Design the insulating body, 200,000 a year, that holds a transformer's winding, ferrite core and twenty solder pins at up to 110 °C, in V-0 plastic, with 220 mm² of winding section and a visible mark for pin 1. From the middle of the core's axis, the centre leg is up to 16.7 mm across, the window at least 36.1 across and 35.4 long, and the backs up to 49.8 x 16.7, ending 24.5 out or more; clips 53.5 inside their legs hook 16.4 out through windows 8 high, pulling 70 N an end, and the board lies 25 below. Pins stand 20.32 out at each end, ten at 5.08 pitch, shoulders 19 below the axis; each 0.8 along the row, with a 1.48 shank, barbs 1.6 and 1.3 across whose backs are 2.4 and 4.2 above the shoulder, a top at 5.0, and a wrapped lead's 10 N pull.

Everything hangs on one tube, so this is a single injection moulding in glass-filled V-0 PBT. Slides from both ends draw the bore and core pockets.

- **Spool:** the bore is 17.0, widening to 17.3, in a 19.1 tube. The flanges are 35.7 across and 35.1 over their outer faces, so the core halves meet first. About 1 mm of flange leaves 32.8 for wire; plates, ribs and rails prop it.
- **Clips:** posts 53.2 over their outsides carry catches 0.65 proud, ramped outward and square toward the winding. The posts end at 24.2, so the clip presses on the core.
- **Pins:** each has its own tooth, with a wire slot between neighbours. The blind hole steps from 1.5 to 1.2 wide, so each barb pair bites 0.05 a side into fresh plastic. It is 0.82 across the flats, so the thin side walls aren't forced apart.
- **Board:** four feet reach 6 below the rails, leaving room for wraps.

One longer rib marks pin 1.

The model, in FreeCAD:

```python
"""Former."""

import math
import FreeCAD as App
import Part
from FreeCAD import Vector

DRAFT = 0.5
LEAN = math.tan(math.radians(DRAFT))
EDGE_R = 0.3
BORE_D, BORE_MOUTH_D = 17.0, 17.3  # takes the centre leg of an ETD49 core (IEC 63093-6)
TUBE_D = 19.1
COLLAR_D, COLLAR_L = 20.6, 2.3
FLANGE_D, OVER_FLANGES = 35.7, 35.1  # inside the ETD49 window of 36.1 x 35.4
WINDING_W = 32.8
FLANGE_TOP = 16.5
NOTCH_W = 10.0
INNER_Y, BACK_Y = WINDING_W / 2, OVER_FLANGES / 2
LENGTH = 56.2
END_Y = LENGTH / 2
PLATE_W, PLATE_TOP, PLATE_T, PLATE_R = 54.0, 11.0, 2.5, 1.5  # thickness before the pocket is cut
RELIEF_W, RELIEF_DEEP = 33.4, 0.5
RIB_T, RIB_L, INDEX_RIB_L = 1.2, 6.2, 9.6  # the long rib marks the corner of pin 1
BEAD_L, BEAD_W, BEAD_H = 16.4, 0.8, 0.8
POCKET_W, POCKET_H, POCKET_R = 50.5, 17.6, 0.5
CLIP_SPAN, CLIP_PLAY = 53.5, 0.3  # inside the clip's legs
OVER_POSTS = CLIP_SPAN - CLIP_PLAY
POST_L = 7.8  # ends short of the core's back, so that the clip presses on the core
CATCH_H, CATCH_LAND, CATCH_L = 7.5, 0.8, 3.0
LEAD_L, CLIP_LEAD, CORE_LEAD, BORE_LEAD = 1.0, 0.5, 0.3, 0.5  # lead-ins: their length, and their depths a side
WIDTH = 54.5
SHELF_Z, SHELF_R = -11.0, 0.8
RAIL_Z = -19.0
WALL_T = 2.0
WEB_T, SILL_L = 2.6, 1.5
SILL = 0.9  # the outermost wire slot is shallower by so much
ROOF_R = 0.5
TOOTH_W, TOOTH_R = 2.7, 0.6
NOSE_W, NOSE_L = 1.5, 1.6
HEEL_Y = 21.0  # centre of a tooth's round back
GUSSET_T, GUSSET_L, GUSSET_H = 1.2, 6.0, 6.5
FOOT_H, FOOT_L, FOOT_STEP = 6.0, 4.6, 0.15
PINS, PITCH, ROW_GAP = 10, 5.08, 40.64
PIN_T = 0.8
PIN_OUT = 4.5  # below the feet
SLIP, HOLE_LEAD = 0.02, 0.15  # the tinned shank slips in and only the barbs press, so that no tooth splits
SEATS = [(1.5, 3.2), (1.2, 5.0)]  # width and depth of the hole's steps: each barb has a fresh wall to bite
FREE_L = PIN_OUT + FOOT_H
PIN_X = [(i - (PINS - 1) / 2) * PITCH for i in range(PINS)]
PIN_Y = ROW_GAP / 2
AXIS_Z = FREE_L - RAIL_Z
DEPTH = END_Y - INNER_Y
PLATE_Z = PLATE_TOP - PLATE_T
SHOULDER_Z = -PLATE_Z - SHELF_R  # the rails are widest here, and the mould parts here

ORIGIN = Vector(0, 0, 0)
X, Y, Z = Vector(1, 0, 0), Vector(0, 1, 0), Vector(0, 0, 1)


def profile(points, radii={}):
    """A flat face with straight sides; radii holds the radius of each rounded corner by its index."""
    corners = []
    for i, point in enumerate(points):
        if i in radii:
            back = (points[i - 1] - point).normalize()
            ahead = (points[(i + 1) % len(points)] - point).normalize()
            half = back.getAngle(ahead) / 2
            setback = radii[i] / math.tan(half)
            middle = point + (back + ahead).normalize() * (radii[i] / math.sin(half) - radii[i])
            corners.append((point + back * setback, middle, point + ahead * setback))
        else:
            corners.append((point,))
    edges = []
    for i, corner in enumerate(corners):
        edges.append(Part.makeLine(corners[i - 1][-1], corner[0]))
        if len(corner) == 3:
            edges.append(Part.Arc(*corner).toShape())
    return Part.Face(Part.Wire(edges))


def block(width, length, height, inset):
    """A block standing on z = 0, centred in x and y, its top smaller by the inset on every side."""
    x, y = width / 2, length / 2
    wedge = Part.makeWedge(-x, 0, -y, inset - y, inset - x, x, height, y, y - inset, x - inset)
    return wedge.rotated(ORIGIN, X, 90)


def gusset(thick, length, height):
    """A drafted triangular rib on z = 0: full height at y = 0, running out toward +y."""
    side = profile([Vector(-thick, y, z) for y, z in ((0, 0), (length, 0), (0, height))])
    return block(thick, 4 * length, height, height * LEAN).common(side.extrude(X * (2 * thick)))


def tooth():
    """One tooth of the rail with its pin hole: round behind, with a bevelled and rounded nose toward the winding."""
    half, root_z = TOOTH_W / 2, SHELF_Z + 2 * TOOTH_R
    nose_y = INNER_Y - root_z * LEAN
    height = root_z - RAIL_Z
    tip = half - height * LEAN
    section = profile([Vector(x, INNER_Y, z) for x, z in
                       ((-half, root_z), (half, root_z), (tip, RAIL_Z), (-tip, RAIL_Z))])
    part = section.extrude(Y * (HEEL_Y - INNER_Y))
    part = part.fuse(Part.makeCone(tip, half, height, Vector(0, HEEL_Y, RAIL_Z), Z, 180)).removeSplitter()
    # The nose and its bevel are drafted like the sides
    front = profile([Vector(-2 * TOOTH_W, y, z) for y, z in
                     ((-TOOTH_W, 0), (0, 0), (height * LEAN, -height), (-TOOTH_W, -height))])
    front = front.extrude(X * (4 * TOOTH_W))
    bevel = math.degrees(math.atan2(NOSE_L, TOOTH_W - NOSE_W))
    part = part.cut(front.translated(Vector(0, nose_y, root_z)))
    part = part.cut(front.rotated(ORIGIN, Z, bevel).translated(Vector(half, nose_y + NOSE_L, root_z)))
    part = part.removeSplitter()
    bottom = [e for e in part.Edges if e.CenterOfMass.z < RAIL_Z + 0.01]
    upright = [e for e in part.Edges
               if RAIL_Z + 0.01 < e.CenterOfMass.z < root_z - 0.01 and e.CenterOfMass.y < PIN_Y]
    part = part.makeFillet(TOOTH_R, bottom + upright)
    # A gusset props the tooth against the pull of its lead
    prop = gusset(GUSSET_T, GUSSET_L, GUSSET_H).rotated(ORIGIN, Y, 180)
    part = part.fuse(prop.translated(Vector(0, HEEL_Y, SHELF_Z))).removeSplitter()
    # Blind stepped pin hole with a flared mouth
    hole_t = PIN_T + SLIP
    for width, deep in SEATS:
        part = part.cut(Part.makeBox(hole_t, width, deep, Vector(-hole_t / 2, PIN_Y - width / 2, RAIL_Z)))
    mouth = block(hole_t + 2 * HOLE_LEAD, SEATS[0][0] + 2 * HOLE_LEAD, HOLE_LEAD, HOLE_LEAD)
    return part.cut(mouth.translated(Vector(0, PIN_Y, RAIL_Z)))


def half_rail():
    """The right half of the far pin rail: shelf, end wall and foot."""
    wall_x = WIDTH / 2 - WALL_T
    section = profile([Vector(x, END_Y, z) for x, z in
                       ((0, -PLATE_Z), (0, SHELF_Z), (wall_x, SHELF_Z),
                        (wall_x + (SHELF_Z - RAIL_Z) * LEAN, RAIL_Z),
                        (WIDTH / 2 + (PLATE_Z + RAIL_Z) * LEAN, RAIL_Z), (WIDTH / 2, -PLATE_Z))],
                      {5: SHELF_R})
    rail = section.extrude(Y * -DEPTH)
    # Web between the last tooth and the end wall
    web_x = PIN_X[-1] - TOOTH_R
    web = profile([Vector(web_x, y, z) for y, z in
                   ((INNER_Y, SHELF_Z), (INNER_Y, RAIL_Z), (INNER_Y + WEB_T, RAIL_Z),
                    (INNER_Y + WEB_T + (SHELF_Z - RAIL_Z) * LEAN, SHELF_Z))])
    web = web.extrude(X * (wall_x + WALL_T / 2 - PIN_X[-1]))
    # Sill of the outermost slot
    sill = profile([Vector(web_x, y, z) for y, z in
                    ((INNER_Y, SHELF_Z), (INNER_Y, SHELF_Z - SILL),
                     (INNER_Y + SILL_L, SHELF_Z - SILL), (INNER_Y + SILL_L, SHELF_Z))], {2: ROOF_R})
    sill = sill.extrude(X * -PITCH)
    # Foot
    foot_h = FOOT_H + TOOTH_R
    foot = block(WALL_T - 2 * FOOT_STEP, FOOT_L - 2 * FOOT_STEP, foot_h, foot_h * LEAN)
    foot = foot.makeFillet(EDGE_R, [e for e in foot.Edges if e.CenterOfMass.z > FOOT_H])
    foot = foot.rotated(ORIGIN, X, 180)
    foot = foot.translated(Vector((WIDTH - WALL_T) / 2, END_Y - FOOT_L / 2, RAIL_Z + TOOTH_R))
    return rail.multiFuse([web, sill, foot]).removeSplitter()


def half_spool():
    """The far flange from the shelf upward, its back drafted above the top plate, and half of the tube."""
    step_y, root_y = INNER_Y - COLLAR_L, INNER_Y + FLANGE_TOP * LEAN
    flange = profile([Vector(-FLANGE_D, y, z) for y, z in
                      ((INNER_Y - SHOULDER_Z * LEAN, SHOULDER_Z), (BACK_Y, SHOULDER_Z), (BACK_Y, PLATE_TOP),
                       (BACK_Y - (FLANGE_TOP - PLATE_TOP) * LEAN, FLANGE_TOP), (root_y, FLANGE_TOP), (INNER_Y, 0))])
    flange = flange.extrude(X * (2 * FLANGE_D))
    flange = flange.common(Part.makeCylinder(FLANGE_D / 2, END_Y, ORIGIN, Y))
    # Tube, with its collar blended into the flange
    tube = profile([Vector(x, y, 0) for x, y in
                    ((0, 0), (TUBE_D / 2, 0), (TUBE_D / 2, step_y), (COLLAR_D / 2, step_y), (COLLAR_D / 2, root_y),
                     (PLATE_TOP - EDGE_R, root_y), (PLATE_TOP - EDGE_R, BACK_Y), (0, BACK_Y))],
                   {2: EDGE_R, 3: EDGE_R, 4: EDGE_R})
    spool = flange.fuse(tube.revolve(ORIGIN, Y, 360)).removeSplitter()
    # The bore widens from the middle to the lead-in at its mouth
    bore = profile([Vector(x, y, 0) for x, y in
                    ((0, 0), (BORE_D / 2, 0), (BORE_MOUTH_D / 2, BACK_Y - LEAD_L),
                     (BORE_MOUTH_D / 2 + BORE_LEAD, BACK_Y), (0, BACK_Y))])
    return spool.cut(bore.revolve(ORIGIN, Y, 360))


def post():
    """The far right post: its end is chamfered inside for the core and outside for the clip."""
    inner, outer, end_y = POCKET_W / 2 - DEPTH * LEAN, OVER_POSTS / 2, INNER_Y + POST_L
    taper = (POST_L - LEAD_L) * LEAN
    part = profile([Vector(x, y, SHOULDER_Z) for x, y in
                    ((inner, INNER_Y), (outer, INNER_Y), (outer - taper, end_y - LEAD_L),
                     (outer - taper - CLIP_LEAD, end_y), (inner + taper + CORE_LEAD, end_y),
                     (inner + taper, end_y - LEAD_L))])
    part = part.extrude(Z * (-2 * SHOULDER_Z))
    # Clip catch: a ramp toward the open end, a square face toward the winding
    catch = profile([Vector(x, y, -CATCH_H / 2) for x, y in
                     ((outer - taper, INNER_Y), (WIDTH / 2, INNER_Y), (WIDTH / 2, INNER_Y + CATCH_LAND),
                      (outer - CATCH_L * LEAN, INNER_Y + CATCH_L))])
    return part.fuse(catch.extrude(Z * CATCH_H)).removeSplitter()


def end_frame():
    """The far end: pin rail with its teeth, top plate, and posts with their catches."""
    rail = half_rail()
    frame = rail.fuse(rail.mirror(ORIGIN, X)).removeSplitter()
    # Top plate
    relief_x, relief_y = RELIEF_W / 2, END_Y - RELIEF_DEEP
    plate = profile([Vector(x, y, PLATE_Z) for x, y in
                     ((-PLATE_W / 2, INNER_Y), (PLATE_W / 2, INNER_Y), (PLATE_W / 2, END_Y),
                      (relief_x, END_Y), (relief_x - RELIEF_DEEP, relief_y),
                      (RELIEF_DEEP - relief_x, relief_y), (-relief_x, END_Y), (-PLATE_W / 2, END_Y))],
                    {2: PLATE_R, 7: PLATE_R})
    frame = frame.fuse(plate.extrude(Z * PLATE_T))
    # Pocket between plate and shelf, flared at its mouth
    pocket = block(2 * WIDTH, POCKET_H, END_Y, END_Y * LEAN)
    flare = block(2 * WIDTH, POCKET_H + 2 * CORE_LEAD, 2 * LEAD_L, 2 * CORE_LEAD)
    for tool in (pocket, flare):
        frame = frame.cut(tool.rotated(ORIGIN, X, 90).translated(Vector(0, END_Y, 0)))
    # Posts, blended into plate and shelf in the corners of the core's passage
    right = post()
    frame = frame.multiFuse([right, right.mirror(ORIGIN, X)]).removeSplitter()
    middle_y = INNER_Y + (POST_L - LEAD_L) / 2
    inside = [e for e in frame.Edges
              if abs(abs(e.CenterOfMass.x) - POCKET_W / 2) < CORE_LEAD
              and abs(e.CenterOfMass.y - middle_y) < 0.1
              and SHOULDER_Z < e.CenterOfMass.z < PLATE_TOP]
    frame = frame.makeFillet(POCKET_R, inside)
    # The face toward the winding is drafted both ways from the axis, the rail's outer face downward
    trim = profile([Vector(-WIDTH, y, z) for y, z in
                    ((0, 0), (0, -AXIS_Z), (PIN_Y, RAIL_Z), (INNER_Y - RAIL_Z * LEAN, RAIL_Z), (INNER_Y, 0),
                     (INNER_Y + AXIS_Z * LEAN, AXIS_Z))], {3: TOOTH_R})
    back = profile([Vector(-WIDTH, y, z) for y, z in
                    ((END_Y, SHELF_Z), (END_Y - (SHELF_Z - RAIL_Z) * LEAN, RAIL_Z), (END_Y, RAIL_Z))])
    for face in (trim, back):
        frame = frame.cut(face.extrude(X * (2 * WIDTH)))
    frame = frame.removeSplitter()
    # The roofs of the wire slots are rounded where the leads turn into them
    roofs = [e for e in frame.Edges
             if e.BoundBox.XLength > SILL_L
             and INNER_Y < e.CenterOfMass.y < INNER_Y + ROOF_R
             and SHELF_Z - 2 * SILL < e.CenterOfMass.z < SHOULDER_Z]
    frame = frame.makeFillet(ROOF_R, roofs)
    # Teeth, their noses bevelled away from the middle
    right = tooth()
    left = right.mirror(ORIGIN, X)
    teeth = [(right if x > 0 else left).translated(Vector(x, 0, 0)) for x in PIN_X]
    return frame.multiFuse(teeth).removeSplitter()


rib_h = FLANGE_TOP - PLATE_TOP
rib_x = (NOTCH_W + RIB_T) / 2 - rib_h * LEAN
rib_y = BACK_Y - rib_h * LEAN
former = end_frame().fuse(half_spool()).removeSplitter()
# Lead-out notch; its edges, the flange's rim and the plate's edge are rounded toward the winding
notch = block(NOTCH_W, LENGTH, rib_h, rib_h * LEAN).rotated(ORIGIN, X, 180)
former = former.cut(notch.translated(Vector(0, 0, FLANGE_TOP))).removeSplitter()
rim = [e for e in former.Edges
       if INNER_Y < e.CenterOfMass.y < INNER_Y + EDGE_R and e.CenterOfMass.z > PLATE_TOP - EDGE_R]
former = former.makeFillet(EDGE_R, rim)
former = former.fuse(former.mirror(ORIGIN, Y)).removeSplitter()
# A rib at each side of the notches
extras = []
for side, end, length in ((-1, -1, INDEX_RIB_L), (1, -1, RIB_L), (-1, 1, RIB_L), (1, 1, RIB_L)):
    rib = gusset(RIB_T, length + INNER_Y - rib_y, rib_h).rotated(ORIGIN, Z, 90 - 90 * end)
    extras.append(rib.translated(Vector(side * rib_x, end * rib_y, PLATE_TOP)))
# Bead on the near plate's edge
bead = profile([Vector(x, RELIEF_DEEP - END_Y, z) for x, z in
                ((-BEAD_L / 2, PLATE_TOP - BEAD_H), (BEAD_L / 2, PLATE_TOP - BEAD_H),
                 (BEAD_L / 2, PLATE_TOP + BEAD_H), (-BEAD_L / 2, PLATE_TOP + BEAD_H))],
               {2: BEAD_H, 3: BEAD_H})
extras.append(bead.extrude(Y * BEAD_W))

result = former.multiFuse(extras).removeSplitter()
Part.show(result)
```
